The front wheel of a track slides fore and aft to tension the chain. Design the block that holds one end of its fixed axle and runs in the frame; two per unit, 600 a year.

Datum: the axle, and the wheel's middle plane. The axle's end is 31.96 in diameter, from 48.3 to 114 out, and is locked by a 6 mm pin at 86, 10 mm off the axis. About the pin it is relieved to 31, over 14 mm with the ramps. Oil must not leak along it. A face seal of 68 outside has its faces at 57; its fixed half needs a seat from 58 to 69. The wheel's bush thrusts against the block at 48.3.

Guide rails lie above and below, 71 apart, from 85 to 125 out, with weld beads in their outer corners. The frame's wall is at 125. A yoke pushes from behind at x 85, with two M12 screws at 103 out and 17 above and below the axis. Up to 52 kN. Mud.

One piece must be slider, axle seat and seal housing, so it is milled from S355 and its round features are bored on the lathe in line with each other.

The sliding body is 145 long and 70 high, twice as long as high so that it does not jam, with 1 mm of play between the rails. It ends at 123, 2 mm from the wall. Its outer edges are bevelled by 4 mm to pass the weld beads, and its front corners by 8.

Toward the wheel stands a round boss of 78 with the seal's ramped seat, and inside it a 45 mm hub that takes the thrust.

The 32 bore has an O-ring groove at 73. Without that groove, the axle's relief and the chamfers, 47 mm of the axle's 65 bear, and 52 kN presses there with 35 MPa on average, which is still little for S355.

The yoke only pushes, so two M12 threads, 28 deep, are enough to hold it on.

The model, in CadQuery:

```python
"""Slide block."""

from math import radians, tan
import cadquery as cq

JOURNAL_Z = 48.3
STUB_D = 32
STUB_LEAD_IN = 0.4
STUB_CORD, STUB_RING_Z = 2, 73  # O-ring between axle and block
CAVITY_R, CAVITY_FLOOR, SEAL_Z, SEAL_GAP = 34, 45, 57, 1  # the seal's lapped faces meet at SEAL_Z
HUB_Z, CAP_Z, CAP_FLOOR = SEAL_Z - SEAL_GAP, SEAL_Z + SEAL_GAP, 2 * SEAL_Z - CAVITY_FLOOR
SEAL_DEPTH, SEAL_LIP, SEAL_LIP_END, RAMP_FROM, SEAT_RAMP = HUB_Z - CAVITY_FLOOR, 0.6, 1.5, 4, 10  # seat of a toric: a retaining lip, then a ramp
THRUST_R, BOSS_R, BOSS_Z = 22.5, 39, 74
LOCK_PIN_Z, LOCK_PIN_X = 86, 10  # the pin passes beside the axle's oil hole, and is driven right through to open the wheel
LOCK_D = 6  # nominal diameter: that of the drilled hole
BLOCK_FRONT, BLOCK_REAR, BLOCK_H, BLOCK_OUT, BLOCK_CHAMFER, BLOCK_TAP = -60, 85, 70, 123, 8, 28
BLOCK_RELIEF = 4  # clears the welds of the guide rails
YOKE_BOLT_Y = 103
YOKE_BOLT_Z = 17


def section(corners):
    """A round piece, from its half section (radius, z)."""
    return cq.Workplane("XZ").polyline(corners).close().revolve(360, (0, 0), (0, 1))


def mirrored(half):
    """The corners of one half, followed by those of the other."""
    return half + [(x, -y) for x, y in reversed(half)]


def o_ring_groove(face_r, z, cord):
    """A groove in a bore that squeezes a cord by a fifth."""
    inside, outside = face_r - 1, face_r + 0.8 * cord
    z0, z1 = z - 2 * cord / 3, z + 2 * cord / 3
    return section([(inside, z0), (outside, z0), (outside, z1), (inside, z1)])


def toric_seat(cavity_r, faces, way):
    """The seat of half a face seal, from mouth to floor: lead-in, retaining lip, ramp. The lapped faces meet at z = faces, and the floor lies toward way."""
    corners = [(0, 0), (SEAL_LIP, SEAL_LIP), (SEAL_LIP, SEAL_LIP_END), (0, RAMP_FROM - 1), (0, RAMP_FROM),
               ((SEAL_DEPTH - RAMP_FROM) * tan(radians(SEAT_RAMP)), SEAL_DEPTH)]
    return [(cavity_r - inward, faces + way * (SEAL_GAP + depth)) for inward, depth in corners]


CAP_SEAT = toric_seat(CAVITY_R, SEAL_Z, 1)


def seal_boss():
    """The round end of the block: thrust hub, and the seat for one half of the face seal."""
    return section([(0, JOURNAL_Z), (THRUST_R, JOURNAL_Z), (THRUST_R, CAP_FLOOR), *CAP_SEAT[::-1], (BOSS_R, CAP_Z), (BOSS_R, BOSS_Z), (0, BOSS_Z)])


def stub_bore():
    """It slides onto the shaft, with an O-ring between them."""
    return section([(0, JOURNAL_Z), (STUB_D / 2 + STUB_LEAD_IN, JOURNAL_Z), (STUB_D / 2, JOURNAL_Z + STUB_LEAD_IN), (STUB_D / 2, BLOCK_OUT),
                    (0, BLOCK_OUT)]).union(o_ring_groove(STUB_D / 2, STUB_RING_Z, STUB_CORD))


BLOCK_OUTLINE = mirrored([(BLOCK_FRONT, BLOCK_H / 2 - BLOCK_CHAMFER), (BLOCK_FRONT + BLOCK_CHAMFER, BLOCK_H / 2), (BLOCK_REAR - 2, BLOCK_H / 2),
                          (BLOCK_REAR, BLOCK_H / 2 - 2)])

# across the slide, with the relieved outer edges
relieved = (
    cq.Workplane("YZ", origin=(BLOCK_FRONT, 0, 0))
    .polyline([(-BLOCK_H / 2, BOSS_Z), (BLOCK_H / 2, BOSS_Z), (BLOCK_H / 2, BLOCK_OUT - BLOCK_RELIEF), (BLOCK_H / 2 - BLOCK_RELIEF, BLOCK_OUT),
               (-BLOCK_H / 2 + BLOCK_RELIEF, BLOCK_OUT), (-BLOCK_H / 2, BLOCK_OUT - BLOCK_RELIEF)])
    .close()
    .extrude(BLOCK_REAR - BLOCK_FRONT)
)

yoke_bolts = (
    cq.Workplane("YZ", origin=(BLOCK_REAR, 0, 0))
    .pushPoints([(YOKE_BOLT_Z, YOKE_BOLT_Y), (-YOKE_BOLT_Z, YOKE_BOLT_Y)])
    .circle(12 / 2)
    .extrude(-BLOCK_TAP)
)

lock_pin = cq.Workplane("XZ").moveTo(LOCK_PIN_X, LOCK_PIN_Z).circle(LOCK_D / 2).extrude(BLOCK_H, both=True)

block = (
    cq.Workplane("XY", origin=(0, 0, BOSS_Z))
    .polyline(BLOCK_OUTLINE)
    .close()
    .extrude(BLOCK_OUT - BOSS_Z)
    .intersect(relieved)
    .union(seal_boss())
    .cut(stub_bore())
    .cut(yoke_bolts)
    .cut(lock_pin)
)

result = block
```
